We need 2,400 of these a year: the beam that carries two motors, one above and one below, at a corner of a drone.

Stations run along the beam from the motors' axis, negative toward the body. The body clamps the beam between two plates 25 mm apart, whose edge is at −122. The motors sit on two seats, also 25 mm apart. Side plates lie on both flanks, 25 mm apart too.

M3 screws pass upright at −150, −128, −46.5 and −24.5, and crosswise at −145.5, −123.5, −42 and −20. A 2.9 mm screw enters from below only, at −137. Six motor leads of 2.8 mm run along the inside, with an insert at each end to support the screws. Motor screw heads fill the space from −9.6 outward.

The two motors lift 76 N together. They turn at up to 217 times a second, and the beam must not resonate there with 0.33 kg at its tip.

Plates and seats fix the outside at 25 × 25 mm; wall and material remain. A closed square tube is stiff both ways and leaves room for the leads. In 6061-T6 with a 1.2 mm wall and outer corners of 1.5 mm radius, I is 10,500 mm⁴, so the free 122 mm has 3 × 69,000 × 10,500 / 122³ = 1,200 N/mm. With 0.33 kg at the tip that gives 303 Hz, well above 217 Hz if the clamping is stiff.

At the upright screw nearest the body's edge the stress is only 12.9 MPa with the holes taken off, so stiffness sets the wall.

The tube is 142 mm long, from −156 to −14. That leaves 6 mm beyond the end screws and 4.4 mm to the motor screw heads. It is sawn from stock and drilled in a jig with 3.2 mm holes through both walls; the hole at −137 goes through the lower wall only. Tumbling takes off the edges that would cut the leads.

The part in OpenSCAD (millimetres):

```openscad
// Arm tube.

$fn = 96;
eps = 0.01;

TUBE = 25;
TUBE_WALL = 1.2;
TUBE_R = 1.5;
INNER = TUBE / 2;  // inner face of every plate that lies on a tube
M3_HOLE = 3.2;
TUBE_ROOT = -156;
TUBE_TIP = -14;
BOLT_END = 6;
BOLT_PITCH = 22;
BOLT_STAGGER = 4.5;  // lets the upright and the cross screws pass each other
BOLT_STATIONS = [for (k = [0:1]) BOLT_END + k * BOLT_PITCH];  // from either end of a tube
ROOT_UPRIGHT = [for (a = BOLT_STATIONS) TUBE_ROOT + a];
ROOT_CROSS = [for (a = ROOT_UPRIGHT) a + BOLT_STAGGER];
TIP_CROSS = [for (a = BOLT_STATIONS) TUBE_TIP - a];
TIP_UPRIGHT = [for (a = TIP_CROSS) a - BOLT_STAGGER];
ARM_SCREW_IN = 19;

module tube_profile() {
    difference() {
        offset(r = TUBE_R)
            square(TUBE - 2 * TUBE_R, center = true);
        square(TUBE - 2 * TUBE_WALL, center = true);
    }
}

module through_hole() {
    cylinder(d = M3_HOLE, h = TUBE + 2 * eps, center = true);
}

module tube() {
    difference() {
        translate([TUBE_ROOT, 0, 0])
            rotate([90, 0, 90])
                linear_extrude(height = TUBE_TIP - TUBE_ROOT)
                    tube_profile();

        for (a = concat(ROOT_UPRIGHT, TIP_UPRIGHT))
            translate([a, 0, 0])
                through_hole();

        for (a = concat(ROOT_CROSS, TIP_CROSS))
            translate([a, 0, 0])
                rotate([90, 0, 0])
                    through_hole();

        translate([TUBE_ROOT + ARM_SCREW_IN, 0, -INNER - eps])
            cylinder(d = M3_HOLE, h = INNER + eps);
    }
}

tube();
```
